A motor's stator is a ring of twelve wound teeth, each a stack of thin sheets, and this sheet fills the last 2 mm at both ends of every stack, where the field alternates at 267 Hz. Measured from the motor's axis along the tooth, the full sheets beside it span 30° from radius 15 to 27.52, with a tooth 4.4 wide, a yoke that starts at 24.3, and a tongue and groove of 0.6 radius at 26.3 along the slanting sides. A plastic insulator pushes on from the end: its 0.8 mm skirts have to lie flush with the flanks and yoke of the full sheets, and its peg, 2.25 x 1.05 across the tooth, stands at 25.7; we use 1.92 million sheets a year.

This sheet has to carry flux and still make room for plastic. It is stamped from 0.5 mm M400-50A, since thin sheets limit eddy currents at 267 Hz, and a bonding varnish on the strip joins the stack without rivets.

Tooth and yoke are cut back by 0.82 mm, the skirt plus 0.02 mm of play. That leaves a tooth 2.76 mm wide and a yoke that starts at 25.12. The wide tip goes too, because the skirt turns outward there, flush with the back of the full sheets' tips. The sheet therefore carries less flux than a full one, which is the price of a closed insulation joint.

Outside, it keeps the segment's 30° sides, but only part of its joint. The cut yoke meets the sides at radius 26.01, and the groove spans 25.68 to 26.92, so the groove opens into the slot and the tongue loses its inner flank. The full sheets, to which this one is bonded, keep the whole joint and lock the ring. The peg's slot is 2.4 × 1.2 mm, 0.15 mm larger than the peg each way. The roots have 0.5 mm radii.

The model, in CadQuery:

```python
"""End lamination."""

import math
import cadquery as cq

SLOTS = 12
LAMINATION_T = 0.5
STATOR_D, STATOR_BORE, SHRINK_FIT = 55, 30, 0.04
TOOTH_W, YOKE_FACE, SLOT_R, TONGUE_R, TONGUE_AT = 4.4, 24.3, 0.5, 0.6, 26.3
SKIRT_T = 0.8
SKIRT_PLAY = 0.02
END_TOOTH_W = TOOTH_W - 2 * (SKIRT_T + SKIRT_PLAY)
END_YOKE_FACE = YOKE_FACE + SKIRT_T + SKIRT_PLAY
PEG_AT = 25.7
PEG_L = 2.4
PEG_W = 1.2


def polar(radius, angle):
    return radius * math.cos(math.radians(angle)), radius * math.sin(math.radians(angle))


def segment():
    """A twelfth of the stator ring about X, a tongue on one side and a groove on the other."""
    half, outside, bore = 180 / SLOTS, (STATOR_D + SHRINK_FIT) / 2, STATOR_BORE / 2
    ring = (
        cq.Workplane("XY")
        .moveTo(*polar(bore, -half))
        .lineTo(*polar(outside, -half))
        .threePointArc((outside, 0), polar(outside, half))
        .lineTo(*polar(bore, half))
        .threePointArc((bore, 0), polar(bore, -half))
        .close()
        .extrude(LAMINATION_T)
    )
    tongue = cq.Workplane("XY").moveTo(*polar(TONGUE_AT, half)).circle(TONGUE_R).extrude(LAMINATION_T)
    groove = cq.Workplane("XY").moveTo(*polar(TONGUE_AT, -half)).circle(TONGUE_R + 0.02).extrude(LAMINATION_T)
    return ring.union(tongue).cut(groove)


def end_segment():
    """The same segment without its tip, and with tooth and yoke cut back."""
    side = (END_TOOTH_W + STATOR_D) / 2
    slots = (
        cq.Workplane("XY")
        .pushPoints([(END_YOKE_FACE / 2, side), (END_YOKE_FACE / 2, -side)])
        .rect(END_YOKE_FACE, STATOR_D)
        .extrude(LAMINATION_T)
    )
    return (
        segment()
        .cut(slots)
        .edges("|Z")
        .filter(lambda e: abs(abs(e.Center().y) - END_TOOTH_W / 2) < 0.01)
        .fillet(SLOT_R)
        .edges("|Z")
        .filter(lambda e: abs(e.Center().x - END_YOKE_FACE) < 0.01)
        .edges("<Y")
        .fillet(LAMINATION_T / 2)
    )


peg_slot = cq.Workplane("XY").center(PEG_AT, 0).slot2D(PEG_L, PEG_W, 90).extrude(LAMINATION_T)

result = end_segment().cut(peg_slot)
```
